Outer link of a welding robot, with a tilting wrist at its end. Datum: root face on the roll axis; x forward, y across.

- Root: reducer output with 12 M4 on 63 mm, centred by a 50 mm ring 3 mm deep. The first 15 mm turn inside an 80 mm bore.
- Tilt axis at x = 507, along y. Its reducer, 70 mm across, seats at y = −60 with 12 M3 on 64 mm.
- Tilt motor, 40 mm square, at x = 361: face at y = −49, 30 mm spigot, four M4 on 46 mm.
- Two idler gears between them, 63 mm across and 8 mm wide, on 8 mm axles at x = 403.5 and 464.5; they run in grease.
- The wrist housing spans y = ±37 and sweeps 88 mm back from the tilt axis.
- Cables enter through the root and reach motor and wrist.
- A cable cover sits on the face at y = 47, on four M4 spaced 132 × 68 mm about x = 317. A 3 mm plate is let in flush under its front end.
- About 47 N m of bending at the root at rest, more in an emergency stop; 45 N m peak about the tilt axis. Spatter.

Cables, a motor and a gear train must all lie inside a light link, so I cast it hollow in A356, in sand on two cores, and treat it to T6. Milling from both sides and at the root gives the seats.

- Behind, it is a 70 mm tube with 6 mm walls. The root is 76 mm across and turns with 2 mm of air in the 80 mm bore.
- In front it swells to 90 mm high, for the 63 mm idlers. One arm alone carries the wrist; its face at y = −39 stays 2 mm clear of the housing, and the other side is open for cables.
- The gear room is milled 9 mm deep from outside, so a flat cover closes the grease in.
- Windows opposite let the motor and cables in. A 12 mm bar between them carries a cable tie.
- Notches at both ends mark the zero of roll and tilt.

The part in CadQuery (millimetres):

```python
"""Forearm. Here x counts from the elbow axis: the root face is at x = 153, the tilt axis at x = 660."""

import math
import cadquery as cq

FOREARM = 660
DRAFT, STOCK = 1.2, 3  # castings: degrees, and machining stock
LEAD_IN = 0.5
PITCH = {3: 0.5, 4: 0.7, 5: 0.8, 6: 1, 8: 1.25, 10: 1.5, 12: 1.75, 16: 2}
TAP_DRILL = {3: 2.5, 4: 3.3, 5: 4.2, 6: 5, 8: 6.8, 10: 8.5, 12: 10.2, 16: 14}
CLEAR = {3: 3.4, 4: 4.5, 5: 5.5, 6: 6.6, 8: 9, 12: 14, 16: 18}
MARK_WIDTH = 4
MARK_DEPTH = 3
SHEET_T = 3
REDUCER_20 = dict(flange=26, length=35, output_circle=63, output_holes=12)
MOTOR_40 = dict(spigot=30, circle=46)
J4_FRONT = 168
J4_SEAT = 144
J4_CASE_X = J4_SEAT - REDUCER_20["flange"]
ROOT_X, ROOT_D, ROOT_PILOT, TUBE_D, TUBE_WALL = J4_CASE_X + REDUCER_20["length"], 76, 50, 70, 6
SWELL_X, TIE_BAR_X, FORK_X, FOREARM_END, FOREARM_HALF = 340, 440, 553, 702, 45
GEARBOX_Y = -75
GEAR_FLOOR_Y = -66
FORK_Y = -39
WINDOW_Y = 47
J5_MOTOR_Y = -49
J5_TEETH, IDLER_TEETH = 24, 61  # module 1: two idlers carry the motor's turn one to one to the reducer, which divides their play by 80
AXLE_D = 8
AXLE_SEAT = 10.7
J5_D = 70
J5_CIRCLES = (34, 64)
J5_CASE_Y = -60
COVER_PLATE_X = 525


def radial(radius, angle, centre=(0, 0)):
    return (centre[0] + radius * math.cos(math.radians(angle)), centre[1] + radius * math.sin(math.radians(angle)))


def ring(diameter, count, start=0, centre=(0, 0)):
    return [radial(diameter / 2, start + 360 * k / count, centre) for k in range(count)]


def corners(width, height, centre=(0, 0)):
    return [(centre[0] + i * width / 2, centre[1] + j * height / 2) for i, j in ((1, 1), (-1, 1), (-1, -1), (1, -1))]


def belt(discs):
    """The outline round discs (u, v, radius), anticlockwise."""
    normals = []
    for (ua, va, ra), (ub, vb, rb) in zip(discs, discs[1:] + discs[:1]):
        heading = math.atan2(vb - va, ub - ua)
        normals.append(math.degrees(heading - math.acos((ra - rb) / math.hypot(ub - ua, vb - va))))
    arcs = []
    for (u, v, r), arrive, leave in zip(discs, normals[-1:] + normals[:-1], normals):
        sweep = (leave - arrive) % 360
        arcs.append([radial(r, arrive + sweep * t, (u, v)) for t in (0, 0.5, 1)])
    sketch = cq.Sketch()
    for arc, following in zip(arcs, arcs[1:] + arcs[:1]):
        sketch = sketch.arc(*arc).segment(arc[2], following[0])
    return sketch.assemble()


def outline(points):
    """A polygon; a third number rounds that corner."""
    sketch = cq.Sketch().polygon([p[:2] for p in [*points, points[0]]])
    for u, v, radius in (p for p in points if len(p) == 3):
        sketch = sketch.vertices(cq.selectors.NearestToPointSelector((u, v, 0))).fillet(radius).reset()
    return sketch


def oblong(u0, u1, v0, v1, radius):
    return cq.Sketch().push([((u0 + u1) / 2, (v0 + v1) / 2)]).rect(u1 - u0, v1 - v0).reset().vertices().fillet(radius)


def circles(points, d):
    return cq.Sketch().push(points).circle(d / 2)


def prism(sketch, y0, y1):
    """A sketch in (x, z) drawn from one y to another."""
    return cq.Workplane("XZ", origin=(0, y0, 0)).placeSketch(sketch).extrude(y0 - y1)


def spun(points):
    """A section of (x, radius) turned about X."""
    return cq.Workplane("XY").placeSketch(outline(points)).revolve(360, (0, 0, 0), (1, 0, 0))


def bore(d, depth):
    """The section of a round seat with a lead-in."""
    r = d / 2
    return [(0, -depth), (r, -depth), (r, -LEAD_IN), (r + LEAD_IN, 0), (0, 0)]


def drilled(d, depth, drill, beyond):
    """The section of a hole of a useful depth, whose drill goes beyond it."""
    r, core = d / 2, drill / 2
    return [(0, -depth - beyond - 0.6 * core), (core, -depth - beyond), (core, -depth), (r, -depth), (r, 0), (0, 0)]


def tapped(d, depth):
    return drilled(d, depth, TAP_DRILL[d], 2.5 * PITCH[d])


def reamed(d, depth):
    return drilled(d, depth, d - 0.2, 1)


def sunk(section, out, places):
    """A section of (radius, height) turned into a tool, at each place on a face that looks out along X or Y."""
    tool = cq.Workplane("XZ").polyline(section).close().revolve(360, (0, 0, 0), (0, 1, 0)).val()
    return cq.Workplane("XY").newObject([tool.moved(cq.Location(cq.Plane(p, (0, 0, 1), out))) for p in places])


def at_y(y, points):
    return [(x, y, z) for x, z in points]


J5_AT = (FOREARM, 0)
J5_MOTOR_X = FOREARM - J5_TEETH - 2 * IDLER_TEETH
AXLE_X = [J5_MOTOR_X + (J5_TEETH + IDLER_TEETH) / 2 + k * IDLER_TEETH for k in (0, 1)]
SWELL = [(378, -36, 17, -6, 45, 40, 36, 49, 9), (464, -77, 9, -45, 45, 45, 41, 49, 5), (507, -77, 41, -73, 45, 45, 41, 49, 4), (710, -77, 41, -73, 45, 45, 41, 49, 4)]
SWELL_ROOM = [(382, -30, 13, -5, 38, 33, 31, 40, 7), (464, -46, 28, -37, 38, 35, 33, 40, 5), (FORK_X - 14, -46, 33, -41, 38, 35, 33, 40, 4)]
GEAR_ROOM = [(J5_MOTOR_X, 0, 28), (AXLE_X[0], -8, 25), (FOREARM, 0, 34), (AXLE_X[0], 8, 25)]
SIDE_COVER_POINTS = [(478, 0), *[(x, way * z) for x, z in ((516, 38), (579, 38), (632, 38), (693, 30)) for way in (1, -1)]]
CABLE_COVER_POINTS = corners(132, 68, (470, 0))
J5_MOTOR_POINTS = ring(MOTOR_40["circle"], 4, 45, (J5_MOTOR_X, 0))
FOREARM_TIE_POINTS = [(FORK_X - 10, -10), (TIE_BAR_X, -10)]


def swell_section(x, y0, flat0, shoulder0, half, shoulder1, flat1, y1, radius):
    """A rectangle with bevelled, rounded corners, whose sides lean in from the parting."""
    lean = math.tan(math.radians(DRAFT))
    upper = [(y0 + lean * flat0, flat0), (shoulder0, half), (shoulder1, half), (y1 - lean * flat1, flat1)]
    points = [cq.Vector(x, y, z) for y, z in [(y0, 0), *upper, (y1, 0), *[(y, -z) for y, z in upper[::-1]]]]
    edges, last = [], points[0]
    for before, corner, after in zip(points, points[1:] + points[:1], points[2:] + points[:2]):
        if corner.z == 0:
            edges.append(cq.Edge.makeLine(last, corner))
            last = corner
            continue
        coming, going = (corner - before).normalized(), (after - corner).normalized()
        back = radius * math.tan(coming.getAngle(going) / 2)
        start, end = corner - coming * back, corner + going * back
        edges += [cq.Edge.makeLine(last, start), cq.Edge.makeTangentArc(start, coming, end)]
        last = end
    return cq.Wire.assembleEdges(edges)


def tube_section(x, diameter):
    """A circle in as many arcs as a section of the swelling has edges."""
    upper = [180, 165, 140, 115, 95, 65, 48, 42, 25]
    angles = upper + [0] + [-a for a in upper[::-1]]
    return cq.Wire.assembleEdges(
        [
            cq.Edge.makeThreePointArc(*[cq.Vector(x, *radial(diameter / 2, t)) for t in (a, (a + b) / 2, b)])
            for a, b in zip(angles, angles[1:])
        ]
    )


def forearm_outside():
    swell = cq.Solid.makeLoft([tube_section(SWELL_X, TUBE_D), *[swell_section(*row) for row in SWELL]], True)
    tube = spun([(ROOT_X, 0), (ROOT_X, ROOT_D / 2), (J4_FRONT + 2, ROOT_D / 2, 10), (J4_FRONT + 14, TUBE_D / 2, 20), (SWELL_X, TUBE_D / 2), (SWELL_X, 0)])
    fork = (
        cq.Workplane("XY", origin=(0, 0, -50))
        .placeSketch(outline([(FORK_X - 1, FORK_Y + 1.5, 4), (FOREARM_END - 1, FORK_Y + 1.5, 2), (FOREARM_END - 1, -100), (750, -100), (750, 100), (FORK_X - 1, 100)]))
        .extrude(51, taper=DRAFT)
    )
    nose = prism(oblong(FOREARM, 760, -70, 70, 1), 0, -100).cut(
        prism(oblong(600, FOREARM_END + 1, -FOREARM_HALF - 0.5, FOREARM_HALF + 0.5, 20), 10, -110)
    )
    return cq.Workplane(obj=swell).union(tube).cut(fork).cut(fork.mirror("XY")).cut(nose)


FOREARM_WINDOWS = [(396, TIE_BAR_X - 6), (TIE_BAR_X + 6, J5_MOTOR_X + 24)]


def forearm_rooms():
    bore_r, neck = TUBE_D / 2 - TUBE_WALL, ROOT_PILOT / 2 - STOCK
    swell = cq.Solid.makeLoft([tube_section(SWELL_X + 3, 2 * bore_r), *[swell_section(*row) for row in SWELL_ROOM]], True)
    inside = cq.Workplane(obj=swell).union(
        spun([(ROOT_X - 45, 0), (ROOT_X - 45, neck), (ROOT_X + 20, neck), (ROOT_X + 45, bore_r), (SWELL_X + 3, bore_r), (SWELL_X + 3, 0)])
    )
    for x, z in CABLE_COVER_POINTS:
        inside = inside.cut(prism(belt([(x, z, 6), (x, 1.3 * z, 8)]), WINDOW_Y, WINDOW_Y - 20))
    for x0, x1 in FOREARM_WINDOWS:
        inside = inside.union(prism(oblong(x0, x1, -26, 26, 8), 20, 60))
    return inside


forearm = forearm_outside().cut(forearm_rooms())

# window face, fork face and J5 motor face
forearm = (
    forearm.cut(prism(oblong(SWELL_X, FORK_X + 5, -50, 50, 2), WINDOW_Y, WINDOW_Y + STOCK))
    .cut(prism(oblong(FORK_X + 1, FOREARM_END + 14, -58, 58, 11), FORK_Y, FORK_Y + STOCK + 1))
    .cut(prism(oblong(J5_MOTOR_X - 23, J5_MOTOR_X + 23, -23, 23, 10.5), J5_MOTOR_Y, J5_MOTOR_Y + STOCK + 1))
)

# J5 reducer seat, input gear way and J5 reducer threads
forearm = (
    forearm.cut(sunk(bore(J5_D, FORK_Y - J5_CASE_Y), (0, 1, 0), at_y(FORK_Y, [J5_AT])))
    .cut(prism(circles([J5_AT], J5_TEETH + 6), J5_CASE_Y, GEAR_FLOOR_Y - STOCK))
    .cut(prism(circles(ring(J5_CIRCLES[1], 12, 15, J5_AT), 3), J5_CASE_Y, GEAR_FLOOR_Y))
)

# cable cover, tie mounts and cover plate seat
forearm = (
    forearm.cut(sunk(tapped(4, 13.5), (0, 1, 0), at_y(WINDOW_Y, CABLE_COVER_POINTS)))
    .cut(sunk(tapped(4, 9.5), (0, 1, 0), at_y(WINDOW_Y, FOREARM_TIE_POINTS)))
    .cut(prism(oblong(COVER_PLATE_X - 0.3, FORK_X + 5, -60, 60, 11), WINDOW_Y - SHEET_T, WINDOW_Y))
)

# J4 and J5 zero marks
J4_MARK = [(J4_FRONT, 0, MARK_WIDTH / 2), (J4_FRONT + 10, 0, MARK_WIDTH / 2)]
J5_MARK = [(FOREARM, FOREARM_HALF - 5, MARK_WIDTH / 2), (FOREARM, FOREARM_HALF + 2, MARK_WIDTH / 2)]
forearm = (
    forearm.cut(prism(belt(J4_MARK), ROOT_D / 2 - MARK_DEPTH, ROOT_D / 2))
    .cut(prism(belt(J5_MARK), FORK_Y - MARK_DEPTH, FORK_Y))
)

# gearbox face, gear room, J5 motor seat and screws, axles and gearbox cover
forearm = (
    forearm.cut(prism(oblong(450, FOREARM_END + 5, -50, 50, 2), GEARBOX_Y, GEARBOX_Y - STOCK))
    .cut(prism(belt(GEAR_ROOM), GEAR_FLOOR_Y, GEARBOX_Y))
    .cut(sunk(bore(MOTOR_40["spigot"], J5_MOTOR_Y - GEAR_FLOOR_Y + 1), (0, -1, 0), at_y(GEAR_FLOOR_Y, [(J5_MOTOR_X, 0)])))
    .cut(prism(circles(J5_MOTOR_POINTS, 8), GEAR_FLOOR_Y, J5_MOTOR_Y - 8))
    .cut(prism(circles(J5_MOTOR_POINTS, CLEAR[4]), J5_MOTOR_Y - 8, J5_MOTOR_Y + STOCK))
    .cut(sunk(reamed(AXLE_D, AXLE_SEAT), (0, -1, 0), at_y(GEAR_FLOOR_Y, [(x, 0) for x in AXLE_X])))
    .cut(sunk(tapped(4, 8), (0, -1, 0), at_y(GEARBOX_Y, SIDE_COVER_POINTS)))
)

# root pilot and J4 reducer threads
ROOT_POINTS = ring(REDUCER_20["output_circle"], REDUCER_20["output_holes"])
forearm = (
    forearm.cut(sunk(bore(ROOT_PILOT, 3.1), (-1, 0, 0), [(ROOT_X, 0, 0)]))
    .cut(sunk(tapped(4, 10.5), (-1, 0, 0), [(ROOT_X, y, z) for y, z in ROOT_POINTS]))
)

result = forearm
```
